A drone's arm folds down about a hinge below it. When it is raised, a thumb-operated catch on top must snap shut and keep the arm from dropping. Rotor lift closes the joint, so the catch sees only the arm's own weight: about 130 N parked, 260 N in a 2 g landing.

Datum: the joint's upright face on the arm's axis, x outward, z up. On the moving side, a 4 mm pin crosses an ear at x 11, z 29; the ear is 10 mm wide with a 5 mm radius. A spring 5.5 mm across stands at x 22 on z 23 and needs 14 mm of height when shut. The arm's top is flat at z 22.

On the fixed side stands a tooth 6 mm wide. Its upright back is at x -13 and its top at z 30.5, with a ramp on the outboard side. Milled parts scatter by 0.11 mm here. 1,800 a year, used in gloves and dirt.

The catch is a rocker: hook at one end, thumb pad at the other, spring under the pad. I mill it from 6061-T6, since 260 N is light for a block 20 mm wide.

The hook reaches down to z 26, so it overlaps the tooth by 4.5 mm. It turns 15° about the pin, which lifts it 24.2 × sin 15° = 6.3 mm and frees it with room to spare. The tail's underside is cut at the angle that meets the arm's flat top at 15°, so the arm itself is the stop.

The hook's face stands 0.2 mm behind the tooth. With less than the 0.11 mm scatter, some hooks would ride on the tooth and not drop home. A 10.4 mm slot straddles the ear and leaves cheeks of 4.8 mm. The nose stays solid, with a bevel that rides up the tooth's ramp.

The model, in CadQuery:

```python
"""Latch. The arm's weight binds its hook: one hand lifts the arm, then a thumb frees it with 11 N."""

from math import cos, radians, sin
import cadquery as cq

HINGE_AF = 44
HINGE_FILLET = 4.2
LATCH_X = 11
LATCH_Z = 29
LATCH_PIN_D = 4
LATCH_RANGE = 15
LATCH_PIN_PLAY = 0.1
LATCH_SLOT_R = 2.2
LATCH_NOSE, LATCH_TAIL, LATCH_TOP, LATCH_W, LATCH_SLOT, LATCH_ROOF = -19, 29, 40, 20, 10.4, 35
TOOTH_X = -13
TOOTH_FOOT = -2.5
HOOK_Z = 26
HOOK_PLAY = 0.2
SPRING_X = 22
SPRING_SEAT_D = 7
SPRING_HEAD = 37


rest, reach = HINGE_AF / 2, LATCH_TAIL - LATCH_X
tail = LATCH_Z + (rest - LATCH_Z + reach * sin(radians(LATCH_RANGE))) / cos(radians(LATCH_RANGE))
hook = TOOTH_X - HOOK_PLAY

side = [
    (LATCH_NOSE, HOOK_Z + 3), (LATCH_NOSE + 3, HOOK_Z), (hook, HOOK_Z), (TOOTH_FOOT, rest), (4, rest), (LATCH_X, rest + 0.5), (LATCH_TAIL, tail),
    (LATCH_TAIL, LATCH_TOP - 2), (LATCH_TAIL - 2, LATCH_TOP), (LATCH_NOSE + 2, LATCH_TOP), (LATCH_NOSE, LATCH_TOP - 2),
]
latch = (
    cq.Workplane("XZ", origin=(0, LATCH_W / 2, 0))
    .polyline(side).close()
    .moveTo(LATCH_X, LATCH_Z).circle((LATCH_PIN_D + LATCH_PIN_PLAY) / 2)
    .extrude(LATCH_W)
    .edges(cq.selectors.NearestToPointSelector((hook, 0, HOOK_Z))).fillet(HINGE_FILLET)
)
slot = (
    cq.Workplane("XY", origin=(hook + 30, 0, LATCH_ROOF))
    .rect(60, LATCH_SLOT)
    .extrude(-20)
    .edges("|Z").fillet(LATCH_SLOT_R)
)
spring_seat = (
    cq.Workplane("XY", origin=(SPRING_X, 0, LATCH_ROOF))
    .circle(SPRING_SEAT_D / 2)
    .extrude(SPRING_HEAD - LATCH_ROOF)
)

result = latch.cut(slot).cut(spring_seat)
```
